This clamp takes 630 A from an outer phase's bushing to a pair of isolating blades, and carries their hinge, outdoors.

The bushing ends in a 20 mm copper shank, 43 mm long above a 25 mm shoulder, leaning 8° outward. The hinge axis is level and points outward. It lies 28 mm up the shank from the shoulder and 46 mm to the side of its axis. There, the upright mid-plane between the blades passes 1.9 mm outward of the shank's axis.

The blades' flat webs stand 12 mm apart. They are 36 mm wide, reach 14 mm behind the hinge and swing up 63° on an M10 bolt. A copper cap with two 6.6 mm holes, 34 mm apart, grips the shank's other side.

A 50 kA peak pushes each end of the 242 mm blades sideways with 2 × 10⁻⁷ × 50,000² × 242/225 / 2 = 270 N. Yearly: 1,500, and as many in mirror image.

A 50 mm wide block has to run into a 12 mm tongue that climbs to the hinge. Forging gives that shape without milling most of a copper block away. With stock left on the tongue, one forging serves both hands, 3,000 a year, and the flanks are milled upright afterwards.

- **Current:** the tongue is narrowest where it turns upward, about 12 × 18 = 216 mm², which gives 2.9 A/mm².
- **Fault:** 270 N × 31 mm / 504 mm³ = 17 MPa at the tongue's root, 12 mm thick and 21 mm high.
- **Grip:** the block is 28 mm high and 14.5 mm deep, with two M6 threads for the cap. Its face stops 0.5 mm short of the shank's middle, so the screws squeeze the shank before the halves can meet.
- **Swing:** the blades' heel corners sweep a radius of 23 mm. The block's face is 31 mm from the hinge, so 8 mm stays free.

The eye is 28 mm high round a 10.2 mm hole. Silver plating keeps the joints conducting outdoors.

The model, in CadQuery:

```python
"""Far hinge clamp. Its origin lies on the shank's axis, 14 mm above the shoulder; z runs up the leaning shank, x toward the hinge."""

import math
import cadquery as cq

LID_Y, EAVES_Z, RIDGE_Y, SLOPE = 280, 410, 102, 8
RIDGE_Z = EAVES_Z + (LID_Y - RIDGE_Y) * math.tan(math.radians(SLOPE))
BUSHING_X, BUSHING_Y = 128, 191
TRUNK_TOP = 202
PHASE_PITCH = 225
HINGE = (174, 651)
JAW_T = 12
CLAMP_W, CLAMP_H, CLAMP_T, CLAMP_SCREWS, CLAMP_GAP, CLAMP_EDGE = 50, 28, 15, 34, 1, 1.5
NECK_H, NECK_L, EYE_W = 21, 12, 28  # of the hinge clamp's tongue
FORGE_DRAFT, FORGE_STOCK, FORGED_TONGUES = 3, 3, (14, 25)  # stock at the parting; the upright and the leaning tongue as forged
SIDES = (-1, 1)


def roof_place(x, y):
    run = max(abs(y) - RIDGE_Y, 0)
    tilt = math.copysign(SLOPE, -y) if run else 0
    return cq.Location((x, y, RIDGE_Z - run * math.tan(math.radians(SLOPE)))) * cq.Location((0, 0, 0), (1, 0, 0), tilt)


def clamp_place(phase):
    """The middle of the block's height, when it sits on the shank's shoulder."""
    return roof_place(BUSHING_X, phase * BUSHING_Y) * cq.Location((0, 0, TRUNK_TOP + 1 + CLAMP_H / 2))


def clamp_half(hole):
    return (
        cq.Workplane("XY")
        .box(CLAMP_T - CLAMP_GAP / 2, CLAMP_W, CLAMP_H, centered=(False, True, True))
        .translate((CLAMP_GAP / 2, 0, 0))
        .edges(">X and |Z")
        .chamfer(CLAMP_EDGE)
        .cut(cq.Workplane("XY").circle(10).extrude(CLAMP_H, both=True))
        .cut(
            cq.Workplane("YZ")
            .pushPoints([(s * CLAMP_SCREWS / 2, 0) for s in SIDES])
            .circle(hole / 2)
            .extrude(CLAMP_T)
        )
    )


def hinge_place(phase):
    """The blades' hinge, as seen from its clamp."""
    hinge = cq.Location((HINGE[0], phase * PHASE_PITCH, HINGE[1])) * cq.Location((0, 0, 0), (1, 0, 0), 90)
    return clamp_place(phase).inverse * hinge


def clamp_forging(phase):
    """Parts at y = 0; the near and the far clamp are milled from the same forging."""
    reach, _, rise = hinge_place(phase).toTuple()[0]
    sides = [[(CLAMP_T, s * NECK_H / 2), (CLAMP_T + NECK_L, s * NECK_H / 2),
              (reach - 3, rise + s * EYE_W / 2), (reach + EYE_W / 2, rise + s * EYE_W / 2)] for s in SIDES]
    points = sides[0] + sides[1][::-1]
    back = CLAMP_T + FORGE_STOCK
    depth = FORGED_TONGUES[abs(phase)] / 2

    neck = cq.selectors.BoxSelector((CLAMP_T + NECK_L - 1, -CLAMP_W, -1), (CLAMP_T + NECK_L + 1, CLAMP_W, 1))
    eye = cq.selectors.BoxSelector((reach - 4, -CLAMP_W, -1), (reach + EYE_W, CLAMP_W, 1))
    outline = (
        cq.Sketch()
        .polygon(points + points[:1])
        .vertices(neck)
        .fillet(7)
        .reset()
        .vertices(eye)
        .fillet(8)
        .reset()
    )
    tongue = cq.Workplane("XZ").placeSketch(outline).extrude(depth, taper=FORGE_DRAFT)

    return (
        cq.Workplane("XZ")
        .center(back / 2, 0)
        .rect(back, CLAMP_H + 2 * FORGE_STOCK)
        .extrude(CLAMP_W / 2, taper=FORGE_DRAFT)
        .union(tongue)
        # the tongue's rim, then its root
        .edges()
        .filter(lambda e: abs(e.Center().y + depth) < 0.01 and e.Center().x > back)
        .fillet(1.5)
        .edges()
        .filter(lambda e: back - 1 < e.Center().x < back and abs(e.Center().z) < NECK_H / 2)
        .fillet(3)
        .mirror("XZ", union=True)
    )


phase = 1

# the leaning slab between the blades, with the hinge's bore
slab = (
    cq.Workplane(cq.Plane(hinge_place(phase)))
    .rect(2 * CLAMP_W, 2 * CLAMP_W)
    .circle(5.1)
    .extrude(JAW_T / 2, both=True)
)

part = clamp_forging(phase).intersect(slab)
part = part.cut(cq.Workplane("XY").box(CLAMP_T, 2 * CLAMP_W, 2 * CLAMP_W, centered=(False, True, True)))
for s in SIDES:
    part = part.cut(
        cq.Workplane("XY")
        .box(CLAMP_T + FORGE_STOCK + 1, 2 * CLAMP_W, CLAMP_H / 2, centered=(False, True, True))
        .translate((0, 0, s * CLAMP_H * 3 / 4))
    )

result = part.union(clamp_half(6))
```
